This cap closes the spring leg of a suspension fork and takes the spring's thrust. Heights are from the rim that its head sits on.

- Steel tube, threaded M30 x 1 inside, starting 2 mm below the rim. Above it is a plain 30.4 mm bore, sealed with a 28 x 1.5 O-ring.
- Recess round the head: 41 mm. Tool: 28 mm socket.
- An 8 mm adjuster stem passes through, with an O-ring in a 6.4 mm groove. Its 13 mm thrust washer bears upward at 0.5 mm below the rim.
- Knob underside: 3.9 mm above the rim.
- A collar, 15.6 mm with two opposed fins 24.2 mm across and 3 mm wide, must slide without turning. Its top moves from 4 to 14 mm below the rim.
- A liner starts 18.5 mm down.
- Thrust 1,067 N; 1.2 N·m from the knob.
- Rain and salt. 30,000 a year.

Salt, a sliding key and 30,000 a year favour a moulding, and glass-filled nylon (PA6-GF30) has the strength. The blank is moulded with draft. The M30 x 1 thread is then cut on a lathe, because moulding it would need side slides and leave joint lines across a fine thread.

The roof is 4 mm thick. Sheared round the 13 mm washer, it sees 1,067 / (π × 13 × 4) = 6.5 MPa. Bending is far harder on it. Take the roof as a plate that rests freely on the edge of the bore, 21.2 mm there, with the washer's thrust on an 11 mm circle. The moment across its middle is 1,067 × (10.6 − 5.5) / π = 1,732 N·mm, on a section modulus of (21.2 − 8.3) × 4² / 6 = 34.4 mm³. That is 50 MPa on average, and some 85 MPa at the edge of the stem hole. Damp PA6-GF30 breaks at about 110 MPa, so the roof holds the full thrust, but with only 1.3 in hand at that edge. Damp caps must still be cycled at 1,067 N before the mould is released.

Below it an 18 mm skirt has a 21.6 mm bore and two grooves, 25 mm across and 3.7 mm wide. With the collar at its lowest, 4 mm of fin is still engaged.

The thread's relief, 28 mm across, also holds the O-ring. In the 30.4 mm bore it is squeezed by a fifth. The stem hole is 8.3 mm, with a chamfer below that leads the stem's ring in.

The head is a 34 mm flange with a 28 mm hexagon, 3.5 mm high in all, so the knob clears it by 0.4 mm.

The model, in OpenSCAD:

```openscad
// Preload cap.

$fn = 96;
eps = 0.01;

CAP_M = 30;
CAP_ROOT = 28; // a thread's relief is also the groove of its O-ring
CAP_D = 34;
CAP_FLANGE = 1.2;
CAP_H = 3.5;
CAP_HEX = 28; // for a 28 mm socket
STEM_D = 8;
MOULDED_FIT = 0.3;
SKIRT_L = 18;
SKIRT_RELIEF = 4;
SKIRT_BORE = 21.6;
ROOF = 4;
KEY_W = 3;
KEY_D = 25;
CAVITY_DRAFT = 0.6;

// A body of revolution about Z through [diameter, z] corners.
module turned(corners) {
    rotate_extrude()
        polygon([for (c = corners) [c[0] / 2, c[1]]]);
}

// A round cutter that is d across at z0 and narrows toward z1 by its draft.
// It starts eps below z0, along the same draft.
module barrel(d, z0, z1, draft = 0) {
    translate([0, 0, z0 - eps])
        cylinder(
            h = z1 - z0 + eps,
            d1 = d + 2 * eps * tan(draft),
            d2 = d - 2 * (z1 - z0) * tan(draft)
        );
}

// Corners of a fine thread that runs from a shoulder at z0, over its relief, to a chamfered end at z1.
function threaded(m, z0, z1, relief_w) =
    let (way = z1 > z0 ? 1 : -1, relief = z0 + way * relief_w)
    [[CAP_ROOT, z0], [CAP_ROOT, relief], [m, relief], [m, z1 - way * 0.7], [m - 1.4, z1]];

module hexagon() {
    h = CAP_H - CAP_FLANGE;
    translate([0, 0, CAP_FLANGE - eps])
        cylinder(
            h = h + eps,
            d1 = (CAP_HEX + 2 * eps * tan(1)) / cos(30),
            d2 = (CAP_HEX - 2 * h * tan(1)) / cos(30),
            $fn = 6
        );
}

// The drafted slot for both keys.
module key_slot(w, h) {
    flare = eps * tan(CAVITY_DRAFT);
    inset = h * tan(CAVITY_DRAFT);
    size = [KEY_D + 2 * flare, w + 2 * flare];
    translate([0, 0, -SKIRT_L - eps])
        linear_extrude(
            height = h + eps,
            scale = [(KEY_D - 2 * inset) / size[0], (w - 2 * inset) / size[1]]
        )
            square(size, center = true);
}

// The mouth of a key slot in the bore, with corners that grow round as the draft closes in.
module key_mouth(w, h) {
    y = w / 2;
    x = sqrt(pow(SKIRT_BORE / 2, 2) - y * y);
    difference() {
        translate([0, 0, -SKIRT_L - eps])
            linear_extrude(height = h + eps)
                polygon([[x / 2, -y / 2], [x, -y], [x, y], [x / 2, y / 2]]);
        for (side = [-1, 1])
            translate([x, side * y, -SKIRT_L])
                cylinder(h = h + eps, r1 = 0, r2 = (h + eps) * tan(CAVITY_DRAFT));
    }
}

module cavity() {
    w = KEY_W + 0.7;
    h = SKIRT_L + CAP_H - ROOF;
    barrel(SKIRT_BORE, -SKIRT_L, CAP_H - ROOF, CAVITY_DRAFT);
    key_slot(w, h);
    for (a = [0, 180])
        rotate([0, 0, a])
            key_mouth(w, h);
}

difference() {
    union() {
        turned(concat(
            [[0, CAP_FLANGE], [CAP_D, CAP_FLANGE], [CAP_D, 0]],
            threaded(CAP_M, 0, -SKIRT_L, SKIRT_RELIEF),
            [[0, -SKIRT_L]]
        ));
        hexagon();
    }
    cavity();
    barrel(STEM_D + MOULDED_FIT, -1, CAP_H + eps);
    barrel(STEM_D + MOULDED_FIT + 0.6, CAP_H - ROOF, CAP_H - ROOF + 0.8, 30);
}
```
